- The platform that a camera stands on, between two tilting side plates.
- The side plates' inner faces are 135 mm apart. Each has three 4.5 mm holes at x −22, 0 and 22, 56 mm above the tilt axis.
- Camera: 130 mm long, 88 wide, 0.85 kg, base 60 mm above the tilt axis. Its four M4 threads lie on 70 x 60 mm, centred 12 mm to the right of the middle, looking forward.
- At 45° of tilt the sloping shoulders of the fixed head below reach 48.1 mm from the tilt axis, measured square to the shelf. With the camera looking up, the hatch on the head's back reaches 51.3 mm, at 45.6 mm behind the axis along the shelf. Shelf and screw heads must clear both.
- Jolts of 3 g, rain, −20 to 60 °C.
- Annual quantity: 50.

What sets the thickness is the side fixing, since a 0.85 kg camera puts only 25 N on the shelf in a 3 g jolt. The side plates' screws enter the shelf's edges, and an M4 thread in 8 mm plate leaves 2 mm of metal above and below. The threads are 10 mm deep, three in each edge.

With the edge holes at 56 mm, the plate spans 52 to 60 mm above the tilt axis. The camera's screws come from below, and their 2.2 mm button heads still clear the fixed head's shoulders by 1.7 mm at full tilt. The tightest spot is at the rear: with the camera looking 45° up, the shelf's underside clears the head's hatch by only 0.7 mm. The side plates' 4.5 mm holes give each screw 0.25 mm of play, and with the outer screws 22 mm from the middle the shelf could tip and sit 0.5 mm low there (0.25 x 45.6/22), so hold its rear end up while their screws are tightened.

The shelf is a plain 100 x 135 mm rectangle, laser-cut from 6061, tapped, tumbled and powder coated. The camera overhangs it by 15 mm at each end, which its own case carries.

The part in CadQuery (millimetres):

```python
"""Camera shelf."""

import cadquery as cq

SIDES = (-1, 1)  # left, right
CLEAR = {3: 3.4, 4: 4.5, 5: 5.5, 6: 6.6, 8: 9, 10: 11, 12: 13, 16: 17}  # clearance holes
CHEEK_Y = 67.5
SHELF_Z, SHELF_T, SHELF_L, HOOD_SCREWS = 52, 8, 100, (-22, 0, 22)
CAMERA_Y = -12
CAMERA_SCREWS = (70, 60)


def tapped(plane, d, depth, at):
    """Blind threads of the given depth, with the tap drill running on."""
    core = {3: 2.5, 4: 3.3, 5: 4.2, 6: 5}[d]
    run_on = 3 * (d - core) * (1 if depth > 0 else -1)
    thread = plane.pushPoints(at).circle(d / 2).extrude(depth)
    drill = plane.pushPoints(at).circle(core / 2).extrude(depth + run_on)
    return thread.union(drill)


HOOD_HOLES = [(x, SHELF_Z + SHELF_T / 2) for x in HOOD_SCREWS]

shelf = (
    cq.Workplane("XY", origin=(0, 0, SHELF_Z))
    .box(SHELF_L, 2 * CHEEK_Y, SHELF_T, centered=(True, True, False))
    .faces(">Z")
    .workplane(origin=(0, CAMERA_Y, 0))
    .rarray(*CAMERA_SCREWS, 2, 2)
    .hole(CLEAR[4])
)
for s in SIDES:
    cheek = cq.Workplane("XZ", origin=(0, s * CHEEK_Y, 0))
    shelf = shelf.cut(tapped(cheek, 4, s * 10, HOOD_HOLES))

result = shelf
```
